Each incoming panel of a 0.4 kV switchboard needs a floor, a back and a roof between its two side walls. The walls carry the breaker.

x runs from the left wall's middle, y from the panel's front, z from the floor.

- The walls' inner faces are at x = 1 and 799. The front sheet ends at y = 2. The panel is 600 mm deep and 2200 mm high.
- M10 bolts with 34 mm washers hold the floor to threads in the deck, at (100, 60) and (700, 490). The row may stand up to 5 mm off its place.
- A cable loom enters through the roof at (110, 140), in a grommet for a 40 mm hole in 2 mm sheet.
- An earth lead of 300 mm² ends on the deck at (300, 400) and needs 50 mm of free width.
- Heat and arc gas must leave to the rear, away from the aisle, through openings that stop a 12.5 mm ball.
- 80 a year; no money for press tools.

Floor, back and roof are one sheet with two bends, so there is no seam to weld between them. It is DC01, 2 mm thick as the grommet requires, laser-cut, folded, welded to one side wall and powder coated with it; the other wall is tack-welded to its edges once the panel is fitted out, and the tacks are touched up. At 798 mm it fills the width between the walls.

Twenty slots near the top of the back, 2056 to 2144 mm up, let out hot air where it gathers and send arc gas to the rear. Each is 130 x 8 mm, too narrow for the 12.5 mm ball. Together they open 20 x 130 x 8 = 20,800 mm², or 208 cm².

The holes for the M10 bolts are 20 mm wide, which gives the row its 5 mm each way. Even then the 34 mm washer covers the hole's edge by 2 mm. A 50.4 mm hole in the floor lets the earth lead down to the deck, and a 40 mm hole in the roof takes the grommet.

The model, in CadQuery:

```python
"""LV incomer shell."""

import cadquery as cq

FLOOR_HOLE = 20
BAY = 800
CASE_T = 2
CASE_IN = (CASE_T / 2, BAY - CASE_T / 2)
GLAND_HOLE = 50.4
LV_D, LV_H = 600, 2200
DECK_BOND = (300, 400)
GROMMET_HOLE = 40
LOOM_HOLE = (110, 140)


def floor_bolts(depth):
    return [(100, 60), (BAY - 100, depth - 110)]


def case_shell(depth, height):
    """Roof, back and floor in one."""
    width = CASE_IN[1] - CASE_IN[0]
    inside = (
        cq.Workplane("XY", origin=(CASE_IN[0], CASE_T, CASE_T))
        .box(width, depth - 2 * CASE_T, height - 2 * CASE_T, centered=False)
        .edges("|X and >Y")
        .fillet(CASE_T)
    )
    bolt_holes = cq.Workplane("XY").pushPoints(floor_bolts(depth)).circle(FLOOR_HOLE / 2).extrude(CASE_T)
    # vents heat and arc gas away from the aisle
    vents = (
        cq.Workplane("XZ", origin=(BAY / 2, depth, height - 100))
        .rarray(160, 20, 4, 5)
        .rect(130, 8)
        .extrude(2 * CASE_T, both=True)
    )
    return (
        cq.Workplane("XY", origin=(CASE_IN[0], CASE_T, 0))
        .box(width, depth - CASE_T, height, centered=False)
        .edges("|X and >Y")
        .fillet(2 * CASE_T)
        .cut(inside)
        .cut(bolt_holes)
        .cut(vents)
    )


loom_hole = (
    cq.Workplane("XY", origin=(0, 0, LV_H - CASE_T))
    .moveTo(*LOOM_HOLE)
    .circle(GROMMET_HOLE / 2)
    .extrude(CASE_T)
)
bond_hole = cq.Workplane("XY").moveTo(*DECK_BOND).circle(GLAND_HOLE / 2).extrude(CASE_T)

result = case_shell(LV_D, LV_H).cut(loom_hole).cut(bond_hole)
```
